This bracket joins a gantry's upright to a linear guide block and carries the pivot of its rack drive; measure x outward along the motor, y along the rack and z up, all from the pinion's centre. The upright offers a vertical plate face at x = 108 reaching 156 mm either way along y, save for a window 34 mm either way that the motor passes through; the block's underside, with four M5 threads on 32 (x) × 36 mm (y) about x = 64, y = −105, lies at z = 20.5, less 1.5 mm for a bed cast in place; the drive plate swings against the plane x = 26 on an M6 shoulder screw at y = −55, z = −4; an M8 × 1 sensor points along x at y = −105, z = −4; and a 60 mm gearbox lies along the x axis. The block loads it with 400 N and the pivot with 630 N along y, amid dust, and 120 are needed a year.

Two faces at right angles are wanted, one level under the block and one upright for the drive, so a single fold in 6 mm mild steel plate gives both. The level flange has its top at z = 19 and runs from x = 26 to the upright, where it is welded. There 400 N at a 44 mm lever on a 116 mm wide flange makes 25 MPa.

The bracket spans y = −150 to −34, which leaves 4 mm beside the gearbox. Four 5.5 mm holes take the block's screws from below. The upright flange is tapped M6 for the pivot and M8 × 1 for the sensor. Its lower edge is at z = −17, stepping down to −36 next to the gearbox.

The holes are drilled in a jig after the gantry is welded, so the block and pivot are placed from the finished weldment. What flatness the weld spoils, the cast bed makes good. Laser, brake and jig suit 120 a year. It is powder coated with the gantry.

The part in FreeCAD (millimetres):

```python
"""Pivot truck."""

import math

import FreeCAD as App
import Part
from FreeCAD import Vector

RIGHT = Vector(1, 0, 0)
BACK = Vector(0, 1, 0)
DOWN = Vector(0, 0, -1)
BOTH = (-1, 1)


def grid(width, height):
    return [(i * width / 2, j * height / 2) for i in BOTH for j in BOTH]


UPRIGHT_T = 4
PLATE_T = 6
PLATE_R = 8  # inside bend radius of the 6 mm plate
SIDE_TUBE_H = 76.2
SPACER_TUBE_H = 20
FRAME_TOP = 788
DECK_UNDER = FRAME_TOP + SIDE_TUBE_H
RACK_X = 900
RAIL_X = 964
BLOCK_H = 30
BLOCK_HOLES = grid(32, 36)
BLOCK_Y = 105
BED_T = 1.5
MODULE = 1.5
TEETH = 20
PITCH_R = MODULE * TEETH / 2
RACK = 17
PINION_DROP = RACK - MODULE + PITCH_R
Y_PINION_Z = DECK_UNDER - SPACER_TUBE_H - PINION_DROP
GEAR_FACE = 26
PIVOT_Y = -55
PIVOT_Z = -4
WINDOW_HALF = 34
TRUCK_HALF, TRUCK_TOP = 150, DECK_UNDER - BLOCK_H - BED_T - Y_PINION_Z
WEB_EDGE = [(42, -36), (46, -32), (46, -17)]  # lower edge of the plates that carry a drive
BLOCK_SCREWS = [(RAIL_X - RACK_X + x, -BLOCK_Y + y) for x, y in BLOCK_HOLES]
# diameter, places, direction
TRUCK_HOLES = [
    (6, [(GEAR_FACE, PIVOT_Y, PIVOT_Z)], RIGHT),
    (5.5, [(x, y, TRUCK_TOP) for x, y in BLOCK_SCREWS], DOWN),
    (8, [(GEAR_FACE, -BLOCK_Y, PIVOT_Z)], RIGHT),
]
BEAM_HALF = 926
INNER_X = 86

reach = BEAM_HALF + INNER_X - UPRIGHT_T - RACK_X
web_bottom = WEB_EDGE[0][1]

# Bent plate, drawn across y and extruded along it
outer_r = PLATE_R + PLATE_T
bend_x, bend_z = GEAR_FACE + outer_r, TRUCK_TOP - outer_r


def profile_point(x, z):
    return Vector(x, -TRUCK_HALF, z)


def bend_point(radius, degrees):
    a = math.radians(degrees)
    return profile_point(bend_x + radius * math.cos(a), bend_z + radius * math.sin(a))


top_end = profile_point(reach, TRUCK_TOP)
under_end = profile_point(reach, TRUCK_TOP - PLATE_T)
web_outer = profile_point(GEAR_FACE, web_bottom)
web_inner = profile_point(GEAR_FACE + PLATE_T, web_bottom)
outer = [bend_point(outer_r, a) for a in (90, 135, 180)]
inner = [bend_point(PLATE_R, a) for a in (180, 135, 90)]
profile = Part.Wire([
    Part.LineSegment(top_end, outer[0]).toShape(),
    Part.Arc(*outer).toShape(),
    Part.LineSegment(outer[2], web_outer).toShape(),
    Part.LineSegment(web_outer, web_inner).toShape(),
    Part.LineSegment(web_inner, inner[0]).toShape(),
    Part.Arc(*inner).toShape(),
    Part.LineSegment(inner[2], under_end).toShape(),
    Part.LineSegment(under_end, top_end).toShape(),
])
truck = Part.Face(profile).extrude(BACK * (TRUCK_HALF - WINDOW_HALF))

# Trim the web to the outline that carries a drive
waste = [(-y, z) for y, z in WEB_EDGE]
waste += [
    (-TRUCK_HALF - 1, WEB_EDGE[-1][1]),
    (-TRUCK_HALF - 1, web_bottom - 1),
    (-WEB_EDGE[0][0], web_bottom - 1),
]
points = [Vector(GEAR_FACE - 1, y, z) for y, z in waste]
trim = Part.Face(Part.makePolygon(points + points[:1])).extrude(RIGHT * (PLATE_T + 2))
truck = truck.cut(trim)

# Plain and tapped holes
for d, places, way in TRUCK_HOLES:
    for p in places:
        truck = truck.cut(Part.makeCylinder(d / 2, PLATE_T + 2, Vector(*p) - way, way))

result = truck.removeSplitter()
Part.show(result)
```
